Each cheek of a toy animal for children from four has a white eye that stands slightly out of a pink ABS shell. The pupil is printed on later.

Datum: the eye's centre on the skin.

- The eye goes in straight across the body. The skin's normal leans 36 degrees from that direction
- The skin there follows a sphere of 30 mm radius
- Seat: 0.45 mm deep, an oval of 10.7 x 13.2 mm seen along the way in, so that it looks round on the skin; its centre lies 0.1 mm from the datum, against the lean
- A hole of 2.4 mm runs on inward from the datum, along the way in, right through the shell's wall, which is about 2 mm thick that way. Behind it there is free room to a depth of 3.1 mm from the datum
- At most 0.8 mm proud, with no edge for a fingernail
- Left and right seats are mirror images
- 200,000 a year

A separate white piece gives a clean edge that paint on a raised disc would not. ABS bonds well to the ABS shell, and at this number it is injection moulded.

The disc is 13 mm across and 1 mm thick. Both faces follow the skin's curve, so it fills the 0.45 mm seat and stands 0.55 mm proud all over. A 0.3 mm radius takes off the outer edge. The rim runs along the way in rather than square to the skin; otherwise it would jam in the slanted seat. It has 0.1 mm of play all round.

A stem of 2.2 mm diameter centres the eye and adds glue area. It reaches 2.6 mm in from the datum, which is about 2 mm from the disc's back. Its tip so passes the wall by about 0.6 mm, and stays 0.5 mm within the free room. The hole is open at the inner end, so spare glue comes out inside the shell and doesn't hold the eye up.

The shape is symmetrical about the plane in which it leans. So one moulding fits both cheeks.

The model, in CadQuery:

```python
"""Eye."""

import math

import cadquery as cq

EYE_TILT = 36
EYE_D, EYE_T, EYE_CURVE, EYE_SINK = 13, 1, 30, 0.45
EYE_STEM_D, EYE_STEM_L = 2.2, 2.6

EYE_GAZE = cq.Vector(math.sin(math.radians(EYE_TILT)), 0, math.cos(math.radians(EYE_TILT)))


def eye_ball(depth):
    """The sphere that the eye's faces follow, `depth` outside the skin."""
    plane = cq.Plane(origin=EYE_GAZE * -EYE_CURVE, xDir=EYE_GAZE * -1, normal=(0, 1, 0))
    return cq.Workplane(plane).sphere(EYE_CURVE + depth)


def eye_outline(play):
    """Round on the skin, and so an oval along the way in."""
    return cq.Workplane("XY", origin=(-0.1, 0, -7)).ellipse(EYE_D / 2 * EYE_GAZE.z + play, EYE_D / 2 + play)


eye = (
    eye_outline(0)
    .extrude(14)
    .intersect(eye_ball(EYE_T - EYE_SINK))
    .cut(eye_ball(-EYE_SINK))
    .faces(cq.selectors.DirectionMinMaxSelector(EYE_GAZE))
    .edges()
    .fillet(0.3)
)

# its stem in the shell
above = cq.Workplane(cq.Plane(origin=(0, 0, 0), xDir=(0, 1, 0), normal=EYE_GAZE)).rect(20, 20).extrude(10)
stem = (
    cq.Workplane("XY", origin=(0, 0, -EYE_STEM_L))
    .circle(EYE_STEM_D / 2)
    .extrude(2 * EYE_STEM_L)
    .faces("<Z")
    .chamfer(0.3)
    .cut(above)
)

result = eye.union(stem)
```
